A frameless motor's rotor, a magnet ring with a 51 mm bore, 61.8 mm outside and 27 mm long, has to be carried on a Ø12 stainless shaft and give it up to 6.7 N m in either direction at up to 1,600 rpm. The shaft has a 4 x 4 x 16 mm key that stands 1.5 mm proud, an M12 x 1 nut (18 mm across flats) that clamps from the front, and a Ø17 spacer that takes the clamping load 30 mm further aft; the rotor must sit at a fixed place along it, inside a 63 mm stator bore. The motor room is dry, and 50 a year are built.

Torque has to pass from a wide ring to a thin shaft, so the hub is a solid disc turned from 6061-T6. The rotor's seat and the bore are cut in one chucking and run true to each other.

The rotor is bonded on a seat of 50.96 mm, which leaves 0.02 mm all round for adhesive. Spread over 51π × 27 mm², 6.7 N m shears the bond by only 0.06 MPa. A lip of Ø54, 3 mm long, stops the rotor and fixes its place. It stays well inside the stator's bore.

The key takes the torque into the shaft through a broached keyway. At 6 mm radius the force is 1.1 kN, and 12 mm of straight key, 1.5 mm high, bears it at 62 MPa. Nut and spacer clamp the hub's two end faces, so the key never has to hold it lengthwise.

The model, in CadQuery:

```python
"""Rotor hub. The rotor is bonded on it, against the lip. Origin: its front face."""

import cadquery as cq

EDGE = 0.5  # broken edges and lead-ins
ROTOR_BORE_D = 51
ROTOR_L = 27
DRIVE_SHAFT_D = 12
HUB_L = 30
HUB_LIP_D = 54
KEY = 4
KEYWAY_TO = 7.8

r, bore = ROTOR_BORE_D / 2 - 0.02, DRIVE_SHAFT_D / 2
hub = (
    cq.Workplane("XY")
    .polyline([(0, bore + EDGE), (0, r - EDGE), (EDGE, r), (ROTOR_L, r), (ROTOR_L, HUB_LIP_D / 2), (HUB_L - EDGE, HUB_LIP_D / 2),
               (HUB_L, HUB_LIP_D / 2 - EDGE), (HUB_L, bore + EDGE), (HUB_L - EDGE, bore), (EDGE, bore)])
    .close()
    .revolve(360, (0, 0, 0), (1, 0, 0))
    .cut(cq.Workplane("XY").box(HUB_L, KEY, KEYWAY_TO, centered=(False, True, False)))
)

result = hub
```
